One side plate of a tennis ball launcher's tilting head carries both wheel motors. Datum: the tilt axis; x rearward, y toward the upper wheel, in mm.

- Motors, inside, at (0, ±67.7): 12 mm spigot, four M4 threads on a 30 circle.
- Pivot, outside, at (0, 0): 7.9 mm spigot, three M3 threads on a 20 circle. Screw heads must not stand out inside.
- Spacers to the opposite plate, M4, at (59, -60), (-58, 88), (144, 17); the joint must centre them.
- 4.8 mm screws from outside for ball rails at (65.4, -19.4), (120.6, 17.9), (150.8, 77.2) and a guard at (-46.9, -47.8), (-33, -66.5).
- Cable clamps with M3 screws, outside, at (-21.5, -37.5), (24, 38.2).
- Each shot pushes the motors apart with 270 N each, 18 mm inside the plate; they must barely spread.
- Outdoors, dry. 8,000 a year.

The wheels' gap sets their grip on the ball, so stiffness decides the material. The push acts about 20 mm from the plate's middle: 270 × 20 = 5.4 N m of bending. Over the narrowest 80 mm or so beside the arc window, 4 mm thick, that is 6 × 5,400 / (80 × 16) = 25 MPa. Strength is ample, but aluminium of the same thickness would bend three times as far. The plate is therefore S355, zinc-plated against rust.

Outline and larger holes are pierced and blanked in one stroke; the small holes are drilled in a jig. The motors' spigots sit in 12.1 mm holes, which fix the distance between the wheels. The spacers' holes are countersunk to 9.2 mm on the outside, so the conical heads centre the spacers. The pivot's three holes are countersunk on the inside, which keeps that face clear. The clamps' M3 holes are tapped in the plate. The arc window takes out about 85 g.

The model, in build123d:

```python
"""Motor plate."""

import math
from build123d import *

HEAD_CLEAR = 5.3
M3_CLEAR, M4_CLEAR = 3.4, 4.5
PILOT_PLAY = 0.1
BALL_D, BALL_SQUEEZE = 67, 29  # ITF tennis ball, 65.4 to 68.6; so squeezed it presses with 425 N, and the treads can pull it to 120 km/h
MODULE = 1.5
PINION_TEETH = 17
SECTOR_TEETH = 102
GEAR_CENTRES = MODULE * (PINION_TEETH + SECTOR_TEETH) / 2
SECTOR_SCREW_R = 68
SECTOR_SCREW_ANGLE = 18
SECTOR_PEG_D = 4
SECTOR_PEG_ANGLE = 27
CLAMP_WALL = 1.2
ELEVATION_RANGE = (14, 48)
WHEEL_D = 100
WHEEL_GAP = BALL_D - BALL_SQUEEZE
TREAD_HOLLOW = 1.2
NIP_GIVE = 0.2  # the ball springs the wheels so far apart
WHEEL_Z = (WHEEL_D + WHEEL_GAP - NIP_GIVE) / 2 - TREAD_HOLLOW
PLATE_T = 4
PLATE = [(-16, -97, 20), (62, -85, 12), (84, -44, 30), (146, 0, 40), (179, 66, 20), (168, 98, 10), (20, 97, 30), (-68, 100, 9), (-68, 77, 9), (-24, 43, 20), (-24, -15, 8), (-61, -42, 9), (-42, -74, 8)]
PINION_ROOM, WHEEL_HOLE = 15.8, 40  # half width of the arc window; a hole that only the opposite plate has
MOTOR_PCD = 30
MOTOR_PILOT = 12
CAP_SCREW_R = 24.5
SPACERS = [(59, -60), (-58, 88), (144, 17)]
TRUNNION_PCD = 20
TRUNNION_PILOT = 8
CHUTE_CENTRE = (21, 106)
CHUTE_AIM = -41.5
CHUTE_BOSS_R = 133
CHUTE_BOSSES = (-29, 0, 29)
LEAD_D = 6
SECTOR_AIM = sum(ELEVATION_RANGE) / 2
GUARD_BOSSES = [(51, 157), (33, 178)]  # (radius, angle)


def polar(r, angle, centre=(0, 0)):
    return centre[0] + r * math.cos(math.radians(angle)), centre[1] + r * math.sin(math.radians(angle))


def arc_slot(r, half, a0, a1):
    """Corners of a slot with round ends, along the radius r from one angle to another."""
    bow = lambda at: (*polar(at / math.cos(math.radians(a1 - a0) / 2), (a0 + a1) / 2), 0.99 * at)
    end = lambda at, a, way: (*polar(half, a + 90 * way, polar(at, a)), half - 0.1)
    return [end(r - half, a0, -1), end(r + half, a0, -1), bow(r + half), end(r + half, a1, 1), end(r - half, a1, 1), bow(r - half)]


def outline(corners, plane=Plane.XY):
    """A face through corners (u, v) or (u, v, radius)."""
    at, runs = [Vector(*c[:2]) for c in corners], []
    for k, c in enumerate(corners):
        a, b = (at[k - 1] - at[k]).normalized(), (at[(k + 1) % len(at)] - at[k]).normalized()
        r, half = c[2] if len(c) > 2 else 0, math.radians(a.get_angle(b)) / 2
        runs.append([at[k] + a * (r / math.tan(half)), at[k] + (a + b).normalized() * (r / math.sin(half) - r), at[k] + b * (r / math.tan(half))] if r else [at[k]])
    edges = []
    for run, after in zip(runs, runs[1:] + runs[:1]):
        edges += [Edge.make_three_point_arc(*run)] if len(run) > 1 else []
        edges += [Edge.make_line(run[-1], after[0])] if (after[0] - run[-1]).length > 1e-6 else []
    return Face(Wire(edges)).moved(plane.location)


UP = (0, 0, 1)
DOWN = (0, 0, -1)
AFT = (1, 0, 0)
CUT = Mode.SUBTRACT


def clamp_reach(d):
    """From a cable clamp's eye to its screw."""
    return d / 2 + CLAMP_WALL + 5


CHUTE_SCREWS = [polar(CHUTE_BOSS_R, CHUTE_AIM + a, CHUTE_CENTRE) for a in CHUTE_BOSSES]
GUARD_SCREWS = [polar(*at, (0, -WHEEL_Z)) for at in GUARD_BOSSES]
TRUNNION_SCREWS = [polar(TRUNNION_PCD / 2, a) for a in (0, 120, 240)]
SECTOR_SCREWS, SECTOR_PEGS = ([polar(SECTOR_SCREW_R, SECTOR_AIM + way * angle) for way in (-1, 1)] for angle in (SECTOR_SCREW_ANGLE, SECTOR_PEG_ANGLE))
MOTOR_SCREWS = [polar(MOTOR_PCD / 2, 45 + 90 * k) for k in range(4)]
PLATE_WINDOW = arc_slot(GEAR_CENTRES, PINION_ROOM, ELEVATION_RANGE[0] - 3, ELEVATION_RANGE[1] + 3)
LEAD_CLAMPS = [((-15, -31), polar(1, 225)), ((24, 29), (0, 1))]  # the eye of each, and the way to its screw
LEAD_SCREWS = [(x + u * clamp_reach(LEAD_D), z + v * clamp_reach(LEAD_D)) for (x, z), (u, v) in LEAD_CLAMPS]
CAP_HOLES = [polar(CAP_SCREW_R, a) for a in (0, 120, 240)]
CAP_SCREWS = [(x, z + v) for z in (-WHEEL_Z, WHEEL_Z) for x, v in CAP_HOLES]
PLATE_TAPS, PLATE_PEGS = {"motor": LEAD_SCREWS, "sector": SECTOR_SCREWS + CAP_SCREWS}, {"motor": [], "sector": SECTOR_PEGS}
COUNTERSINK = 6.9  # ISO 10642 M3
SPACER_SINK = 9.2


def plate_holes(kind):
    """Punched holes (x, y, diameter) of the "motor" plate, or of the "sector" plate opposite."""
    holes = [*((*at, HEAD_CLEAR) for at in CHUTE_SCREWS + GUARD_SCREWS), *((*at, M4_CLEAR) for at in SPACERS), (0, 0, TRUNNION_PILOT)]
    if kind == "motor":
        return holes + [hole for z in (-WHEEL_Z, WHEEL_Z) for hole in [(0, z, MOTOR_PILOT + 0.1), *((x, z + v, M4_CLEAR) for x, v in MOTOR_SCREWS)]]
    return holes + [(0, z, WHEEL_HOLE) for z in (-WHEEL_Z, WHEEL_Z)]


kind = "motor"

inside = Plane.XY.offset(PLATE_T) if kind == "motor" else Plane((0, 0, 0), x_dir=AFT, z_dir=DOWN)
outside, out = (0, DOWN) if kind == "motor" else (PLATE_T, UP)
with BuildPart() as plate:
    with BuildSketch():
        add(outline(PLATE))
        add(outline(PLATE_WINDOW), mode=CUT)
        for x, z, d in plate_holes(kind) + [(*at, SECTOR_PEG_D + PILOT_PLAY) for at in PLATE_PEGS[kind]] + [(*at, 3) for at in PLATE_TAPS[kind]]:
            with Locations((x, z)):
                Circle(d / 2, mode=CUT)
    extrude(amount=PLATE_T)
    with Locations(inside), Locations(TRUNNION_SCREWS):
        CounterSinkHole(M3_CLEAR / 2, COUNTERSINK / 2, counter_sink_angle=90)
    with Locations([Plane((*at, outside), z_dir=out) for at in SPACERS]):
        CounterSinkHole(M4_CLEAR / 2, SPACER_SINK / 2, counter_sink_angle=90)

result = plate.part
```
